A six-port cage passes through an opening in a switch's front panel, and this part earths its roof and the upper half of its sides to the panel edge. Measured from the cage's mouth, the panel occupies 4 to 5 mm; the opening clears the roof by 0.37 mm and each side by 0.475. The cage is 85.75 mm wide and 9.45 high, with 0.75 mm corners and ports at 14.25 mm pitch; a matching part covers the lower half. On each side, at mid-height, a loop 1.1 mm wide at 9.1 mm back leaves 0.15 mm of room for the ends of both parts, each up to 1.9 mm high. At each port's centre a light pipe's post stands on the roof 7.9 to 8.9 mm back and needs a flat seat there, and the sinks start at 10.5 mm. The yearly need is 50,000.

Contact all along the edge calls for many soft fingers. I stamp them in one band from 0.05 mm phosphor bronze, nickel plated: four a port on the roof, each about 3 mm wide, and one on each side.

The fingers are rooted 1 mm behind the mouth, so the panel slides up their ramp, and their round tips are free to the rear. Their crowns stand about 0.3 mm beyond the opening. As a cantilever 2.7 mm long, a finger squeezed by 0.33 mm sees 1.5 × 110,000 × 0.05 × 0.33 / 2.7² = 373 MPa, and I estimate up to 600 once its tip lands on the roof. Strip of 0.1 mm would double that and set.

Windows under the fingers end 6.5 mm back on the roof, which leaves a plain web to 9.2 mm for the light pipes' posts to stand on. The side legs reach almost to mid-height and end in tails 1.9 mm high that slide under the loops. Laser spots at both ends of each rib between the ports, and on the side legs, then fix the band to the cage.

CAD program (CadQuery, mm):

```python
"""Roof EMI spring. Half of the spring band round the mouth, with its web on z = 0.

x runs from the mouth to the rear, and z down from the roof's outer face, so the roof's fingers stand towards -z.
"""

import cadquery as cq

PORTS = 6
PORT_W = 14
PORT_H = 8.95
T, R = 0.25, 0.25  # cage strip; R + T is the band's inside corner radius, tighter than the cage's 0.75 so that it clears
PITCH = PORT_W + T
PORT_Y = [(i - (PORTS - 1) / 2) * PITCH for i in range(PORTS)]
WALL_Y = PORTS * PITCH / 2  # middle of a side wall
HALF = WALL_Y + T / 2
FLOOR_Z = T + PORT_H
HEIGHT = FLOOR_Z + T
PLAY = 0.1
SEAT_Z = HEIGHT + T + PLAY  # the host board's face, below the roof; 9.8 is the most that INF-8074i allows
PANEL_W, PANEL_H, PANEL_Z = 86.7, 10.4, SEAT_Z + 0.23  # the opening, and its edge on the board's side
OVERFILL = 0.4  # to the corner of a finger's crown, which is rounded off to a squeeze of about 0.3
ROOF_GAP, SIDE_GAP = PANEL_H - PANEL_Z, PANEL_W / 2 - HALF
BAND_T, BAND_L, SEAM = 0.05, 9.2, 0.1  # thin enough for the fingers to spring back
FINGERS, FINGER_PITCH, SLIT, FINGER_ROOT_R, FINGER_TIP_R = 4, 3.35, 0.3, 0.4, 0.6
FINGER_X, RAMP_X, CROWN_X, FINGER_END, CROWN_R = 1, 1.45, 3.7, 5.7, 3
WINDOW_END, SIDE_WINDOW_END, SIDE_FINGER_Z = 6.5, 7.4, 2.5
TAIL_W, TAIL_END, LOOP_X, LOOP_W, LOOP_L = 1.9, 11.6, 9.1, 1.1, 5.1


def strip(t, path):
    """Section of bent strip along its middle line; a corner (u, v, r) has the inside radius r."""
    points = [cq.Vector(*p[:2]) for p in path]
    ways = [(b - a).normalized() for a, b in zip(points, points[1:])]
    turns = list(zip([ways[0], *ways], [*ways, ways[-1]]))
    mitres = [cq.Vector(0, 0, t / 2 / (1 + a.dot(b))).cross(a + b) for a, b in turns]
    left = [p + m for p, m in zip(points, mitres)]
    right = [p - m for p, m in zip(points, mitres)]
    section = cq.Sketch().polygon([*right, *left[::-1], right[0]])
    for i, (a, b) in enumerate(turns[1:-1], 1):
        inner, outer = (left, right) if a.cross(b).z > 0 else (right, left)
        for corner, r in ((inner[i], path[i][2]), (outer[i], path[i][2] + t)):
            section = section.vertices(cq.selectors.NearestToPointSelector(corner.toTuple())).fillet(r).reset()
    return section


def span(plane, u0, u1, v0, v1):
    """A rectangle between two pairs of limits."""
    return cq.Workplane(plane).center((u0 + u1) / 2, (v0 + v1) / 2).rect(abs(u1 - u0), abs(v1 - v0))


def fingers(gap, count=1):
    """Bowed fingers side by side, for this gap to the panel."""
    mid, crown = -BAND_T / 2, gap + OVERFILL
    section = strip(
        BAND_T,
        [
            (FINGER_X, mid),
            (RAMP_X, mid, FINGER_ROOT_R),
            (CROWN_X, mid - crown, CROWN_R),
            (FINGER_END, mid - crown / 2),
        ],
    )
    bow = cq.Workplane("XZ").placeSketch(section).extrude((count * FINGER_PITCH - SLIT) / 2, both=True)
    for i in range(1, count):
        slit = cq.Workplane().box(FINGER_END, SLIT, 2 * crown + T, centered=(False, True, True))
        bow = bow.cut(slit.translate((FINGER_X, (i - count / 2) * FINGER_PITCH, 0)))
    return (
        bow.edges()
        .filter(lambda e: abs(e.Center().x - FINGER_END) < BAND_T and e.Length() < 2 * BAND_T)
        .fillet(FINGER_TIP_R)
    )


side, edge = HALF + BAND_T / 2, (HEIGHT - SEAM) / 2
corner = R + T
bow = fingers(ROOF_GAP, FINGERS)

section = strip(
    BAND_T,
    [(-side, edge), (-side, -BAND_T / 2, corner), (side, -BAND_T / 2, corner), (side, edge)],
)
band = cq.Workplane("YZ").placeSketch(section).extrude(BAND_L)

# end windows, and room for the side walls' loops
side_window_w = FINGER_PITCH + SLIT
band = band.cut(
    span("XZ", FINGER_X, SIDE_WINDOW_END, SIDE_FINGER_Z - side_window_w / 2, SIDE_FINGER_Z + side_window_w / 2)
    .extrude(HALF + BAND_T, both=True)
).cut(
    span("XZ", LOOP_X - LOOP_W / 2 - PLAY, BAND_L, (HEIGHT - LOOP_L) / 2 - PLAY, edge - TAIL_W)
    .extrude(HALF + BAND_T, both=True)
)

tail = (
    span("XZ", BAND_L, TAIL_END, edge - TAIL_W, edge)
    .extrude(BAND_T / 2, both=True)
    .edges("|Y and >X")
    .fillet(TAIL_W / 2 - PLAY)
)
side_finger = fingers(SIDE_GAP)
for s in (-1, 1):
    band = band.union(tail.translate((0, s * side, 0)))
    band = band.union(
        side_finger.rotate((0, 0, 0), (1, 0, 0), s * 90).translate((0, s * HALF, SIDE_FINGER_Z))
    )

band = band.cut(
    cq.Workplane()
    .pushPoints([((FINGER_X + WINDOW_END) / 2, y) for y in PORT_Y])
    .box(WINDOW_END - FINGER_X, FINGERS * FINGER_PITCH + SLIT, 2 * BAND_T)
)
for y in PORT_Y:
    band = band.union(bow.translate((0, y, 0)))

result = band
```
